One a year, for the camera tower on a rover's rocker. Datum: the centre of the cable hole in the seat, z up.

- Below, at z = 0: a flat nylon top, 3 mm thick. It reaches 50 mm fore and aft (y), 26 mm to +x and 44 mm to −x. It has 3.2 mm holes at (0, ±22) and a 22.3 mm cable hole at (0, 0).
- Above, at z = 42: an open-bottomed box, 126 × 58 mm with cut corners and 2 mm walls. It has screw blocks at (±54, 0), 8 mm wide in y.
- In the box, on the same level: a 10 W computer, 96 × 40 mm, centred on y = −4, with M3 threads at (±40, −4).
- A fan blows air into the box; the air must leave downward, so that sand and dust don't fall in.
- A network cable comes up the middle and plugs into the computer's underside at (0, 0).
- The load is about 0.5 kg, shaken by driving.

This piece is a stand, a floor and an air outlet at once, so I print it as one piece in PA12.

A column of 52 × 58 mm stands on the seat, flush with its 26 mm edge. It is hollow, 44 × 32 mm, for the cable. That leaves walls 13 mm thick fore and aft, where the 2.2 mm pilot holes at y = ±22 find material for screws from below.

On top lies a 3 mm floor, 124 × 56 mm, 1 mm inside the box's outline all round. It overhangs the column by 36 mm at each end. The screws for the box and the computer sit in that overhang and are driven from underneath before the tower goes on its seat.

Six slots, 6 mm wide, also open through the overhang. They lie outside the computer's outline and clear of the screw blocks, and give about 480 mm² of outlet. A 22 mm hole in the middle passes the cable.

CAD program (CadQuery, mm):

```python
"""Camera pedestal."""

import math
import cadquery as cq

GREEN_BOX = (126, 58, 62)
GREEN_Z = 42
CAMERA_COMPUTER_Y = -4
BLOCK_SCREWS = [(0, -22), (0, 22)]
CLEAR = {3: 3.4, 4: 4.5, 5: 5.5, 6: 6.6}
PILOT = 2.2


def bars(plan, pairs, width):
    """Round-ended bars, in a sketch; here they are the air slots."""
    for a, b in pairs:
        plan = plan.moveTo((a[0] + b[0]) / 2, (a[1] + b[1]) / 2).slot2D(
            math.dist(a, b) + width, width, math.degrees(math.atan2(b[1] - a[1], b[0] - a[0]))
        )
    return plan


GREEN_SCREWS = [(-54, 0), (54, 0)]
CAMERA_COMPUTER_SCREWS = [(-40, CAMERA_COMPUTER_Y), (40, CAMERA_COMPUTER_Y)]
AIR_OUTLETS = [((x * a, y * b), (x * c, y * e)) for x in (-1, 1) for y, a, b, c, e in ((1, 32, 21, 46, 21), (1, 53, 9, 53, 15), (-1, 53, 9, 53, 15))]


def green_plate(less, thickness):
    return (
        cq.Workplane("XY", origin=(0, 0, GREEN_Z - thickness))
        .rect(GREEN_BOX[0] - 2 * less, GREEN_BOX[1] - 2 * less)
        .extrude(thickness)
        .edges("|Z").chamfer(12 - less / 2)
        .edges("|Z").fillet(5 - less)
    )


bottom = cq.Workplane("XY")
top = cq.Workplane("XY", origin=(0, 0, GREEN_Z))

block = bottom.rect(52, 58).extrude(GREEN_Z - 3).edges("|Z").fillet(10)
cavity = bottom.rect(44, 32).extrude(GREEN_Z - 3).edges("|Z").fillet(8)
pedestal = block.union(green_plate(1, 3)).cut(cavity)

# the fan's air leaves downward
air_slots = bars(cq.Workplane("XY", origin=(0, 0, GREEN_Z)), AIR_OUTLETS, 6).extrude(-3)
pedestal = pedestal.cut(air_slots)

block_pilots = cq.Workplane("XY").pushPoints(BLOCK_SCREWS).circle(PILOT / 2).extrude(12)
pedestal = (
    pedestal.cut(block_pilots)
    .copyWorkplane(top).pushPoints([(0, 0)]).hole(22, 3)
    .copyWorkplane(top).pushPoints(GREEN_SCREWS).hole(3.2, 3)
    .copyWorkplane(top).pushPoints(CAMERA_COMPUTER_SCREWS).hole(CLEAR[3], 3)
)

result = pedestal
```
